Background: on each side of a tracked robot, five thin leads run to the rear under the cover's skirt, just above the belt. They need something to lie on. 80 a year.

Datum: outer edge of the hull's deck plate (x = 0, outward positive), its top face (z = 0), and the foremost lead (y = 0, rearward positive).
- The deck plate is 8 mm thick; its edge is free from z = -8 to 0. The hull's side stands under it, flush with that edge and welded to it.
- Leads of up to 6 mm lie at x = 6 to 38, with their axes at z = 32, from y = 0 to 878.
- The cover's skirt hangs at x = 70.
- A hatch lid slides out sideways 44 mm above the deck plate; another, lower one passes behind y = 913.
- The belt throws up water, mud and stones from below.
- The leads weigh little. The hull is weldable steel and is painted as one.

The leads need a continuous floor at z = 29, and the nearest thing to hold it is the deck plate's edge. One angle does both jobs. I cut it from 2 mm S235, which welds to the hull and takes its paint, and fold it once.

The flat flange is 46 mm wide. It carries all five leads, shields them from below and stays 24 mm inside the skirt. The leg is 41 mm deep and reaches from z = 29 to z = -12, so it laps the whole 8 mm edge and 4 mm of the hull's side. The seam between those two must be flush before the shelf goes on. The shelf's own weld runs along the corner where the leg rises past the deck plate's top face.

The length is 910 mm: 12 mm ahead of the first lead and 20 mm behind the point where the leads rise. That ends 15 mm short of the rear lid's path. The other lid passes 15 mm above the flange. The inside bend radius equals the thickness. Apart from the tie holes, the section is plain along its length, so the same piece fits both sides.

The flange alone doesn't hold the leads down: the outermost lies 5 mm from its bare edge, and a lead that shakes off it lands on the belt. So the leg has six 7 mm holes at z = 14, 140 mm apart and centred on the length, so that one piece still fits both sides. There they end 7.5 mm below the start of the bend, and folding leaves them round. A 4.8 mm cable tie through each goes round the flange and all the leads that lie there, with its head under the flange, clear of the lid that slides over.

On the robot's right, one lead turns inboard over the leg at y = 818. With the holes 150 mm apart, the last tie would meet it; at 140 mm that tie sits at y = 793, 25 mm ahead of it.

CAD program (FreeCAD, mm):

```python
"""Cable shelf. Carries the leads under a skirt, and shields them from what the track throws up

x points outward from the deck plate's edge, y up from the flange's top face, and z along the shelf from its middle.
CABLE_SHELF_Y gives the shelf's two ends from the hull's own origin, which lies 393 behind the foremost lead.
"""

import math

import FreeCAD as App
import Part
from FreeCAD import Vector

CABLE_SHELF = (46, 41, 2)
CABLE_SHELF_Y = (-405, 505)
TIE_HOLE_D, TIE_HOLE_Y, TIE_PITCH, TIE_HOLES = 7, -15, 140, 6  # in the leg; a cable tie through each holds the leads on the flange


def strip(width, leg, thickness, radius, z):
    """The section of a bent sheet whose outer faces lie on the x and y axes, at height z."""
    outer = radius + thickness  # also the distance of the bend's centre from both outer faces
    k = math.sqrt(0.5)
    edges = [
        Part.LineSegment(Vector(width, 0, z), Vector(outer, 0, z)),
        Part.Arc(Vector(outer, 0, z), Vector(outer - outer * k, -outer + outer * k, z), Vector(0, -outer, z)),
        Part.LineSegment(Vector(0, -outer, z), Vector(0, -leg, z)),
        Part.LineSegment(Vector(0, -leg, z), Vector(thickness, -leg, z)),
        Part.LineSegment(Vector(thickness, -leg, z), Vector(thickness, -outer, z)),
        Part.Arc(Vector(thickness, -outer, z), Vector(outer - radius * k, -outer + radius * k, z), Vector(outer, -thickness, z)),
        Part.LineSegment(Vector(outer, -thickness, z), Vector(width, -thickness, z)),
        Part.LineSegment(Vector(width, -thickness, z), Vector(width, 0, z)),
    ]
    return Part.Face(Part.Wire([e.toShape() for e in edges]))


width, leg, thickness = CABLE_SHELF
length = CABLE_SHELF_Y[1] - CABLE_SHELF_Y[0]
shelf = strip(width, leg, thickness, thickness, -length / 2).extrude(Vector(0, 0, length))

holes = [
    Part.makeCylinder(
        TIE_HOLE_D / 2,
        thickness + 2,
        Vector(-1, TIE_HOLE_Y, TIE_PITCH * (k - (TIE_HOLES - 1) / 2)),
        Vector(1, 0, 0),
    )
    for k in range(TIE_HOLES)
]
shelf = shelf.cut(Part.makeCompound(holes))

result = shelf
Part.show(result)
```
